- This ring finishes the back of a brass drum clock and frames its hinged door.
- Datum: the drum's front edge and axis; z runs back, y up.
- The drum ends at z = 63. It is 110 mm outside and bored 108 mm for its last 8 mm.
- The door is a disc 108.6 mm across and 0.8 mm thick. Its front face shuts at z = 66.2.
- The hinge axis runs across the clock at y = 56.3, z = 68.6. The door's leaf is 9.7 mm wide and 3.2 mm across. Its pin is 1.5 mm in diameter and 18 mm long, with a tail knurled to 1.62 mm.
- The door swings 254°.
- A spring catch, 10 mm wide, enters at the bottom. Its free arm stands 51.9 mm below the axis at z = 59 and further out beyond, toward the front. It must snap in and keep the door pressed shut.
- The door weighs about 70 g and is opened weekly, with about 7 N.
- 400 needed yearly.

The rim is turned from a ring of thick brass tube, polished, and soft-soldered into the drum by a spigot 107.88 mm across and 4 mm long.

The door lies in a 109.2 mm recess, with 0.3 mm all round, and shuts on a ledge that it overlaps by 1.3 mm. The bore tapers from 106 mm at the ledge to 103 mm, which squeezes the catch as it enters. The catch then springs out behind the front edge at z = 59, where its arm is still pressed inward.

A rounded bead, 116 mm across, holds the hinge. A 10 mm notch takes the leaf. A second notch starts 7.5 mm from the middle and gives the drill and the pin a way in, leaving a 2.5 mm web between the two. The 1.55 mm hole passes through this web and goes 2.7 mm into the far side. The web grips the pin's knurled tail. The drill has a long reach here, so it needs a guide bush in each notch.

The part in FreeCAD (millimetres):

```python
"""Rear rim."""

import math

import FreeCAD as App
import Part
from FreeCAD import Vector

DRUM_L = 63
DRUM_SEAT_R = 54
SPIGOT_R = DRUM_SEAT_R - 0.06  # leaves room for the solder
RIM_R, RIM_BEAD_R, HINGE_Z = 58, 1.7, 68.6
HINGE_Y, NOTCH_W, NOTCH_Z = RIM_R - RIM_BEAD_R, 10, 66.85
HINGE_HOLE = 1.55
HINGE_REACH = 7.5
NOTCHES = [(-NOTCH_W / 2, NOTCH_W / 2), (HINGE_REACH, 17)]  # the far one lets the pin in, and pliers at its tail
DOOR_T = 0.8
LEAF_R = 1.6
DOOR_Z = HINGE_Z - LEAF_R - DOOR_T
LEDGE_R, RIM_MOUTH_R, RIM_LAP = 51.5, 53, 4  # the bore tapers to lead the catch in


def radius_arc(start, end, radius):
    """Minor arc in the XZ plane, bulging left of start-to-end if radius > 0, else right."""
    chord = end - start
    sagitta = abs(radius) - math.sqrt(radius**2 - (chord.Length / 2) ** 2)
    left = Vector(-chord.z, 0, chord.x).normalize()
    middle = (start + end) * 0.5 + left * math.copysign(sagitta, radius)
    return Part.Arc(start, middle, end).toShape()


flare_start = Vector(55.6, 0, DRUM_L)
flare_end = Vector(57.3, 0, 67.2)
bead_outer = Vector(RIM_R, 0, HINGE_Z)
bead_top = Vector(HINGE_Y, 0, HINGE_Z + RIM_BEAD_R)
bead_inner = Vector(HINGE_Y - RIM_BEAD_R, 0, HINGE_Z)

inside = Part.makePolygon([
    bead_inner,
    Vector(HINGE_Y - RIM_BEAD_R, 0, DOOR_Z),
    Vector(RIM_MOUTH_R, 0, DOOR_Z),
    Vector(LEDGE_R, 0, DRUM_L - RIM_LAP + 0.5),
    Vector(LEDGE_R, 0, DRUM_L - RIM_LAP),
    Vector(SPIGOT_R, 0, DRUM_L - RIM_LAP),
    Vector(SPIGOT_R, 0, DRUM_L),
    flare_start,
])
profile = Part.Wire([
    radius_arc(flare_start, flare_end, 9),
    radius_arc(flare_end, bead_outer, -RIM_BEAD_R),
    Part.Arc(bead_outer, bead_top, bead_inner).toShape(),
] + inside.Edges)
rim = Part.Face(profile).revolve(Vector(0, 0, 0), Vector(0, 0, 1), 360)

for left, right in NOTCHES:
    notch = Part.makeBox(right - left, 20, 10, Vector(left, HINGE_Y - 10, NOTCH_Z))
    rim = rim.cut(notch)

hinge_hole = Part.makeCylinder(
    HINGE_HOLE / 2,
    2 * (HINGE_REACH + 0.2),
    Vector(-HINGE_REACH - 0.2, HINGE_Y, HINGE_Z),
    Vector(1, 0, 0),
)

result = rim.cut(hinge_hole).removeSplitter()
Part.show(result)
```
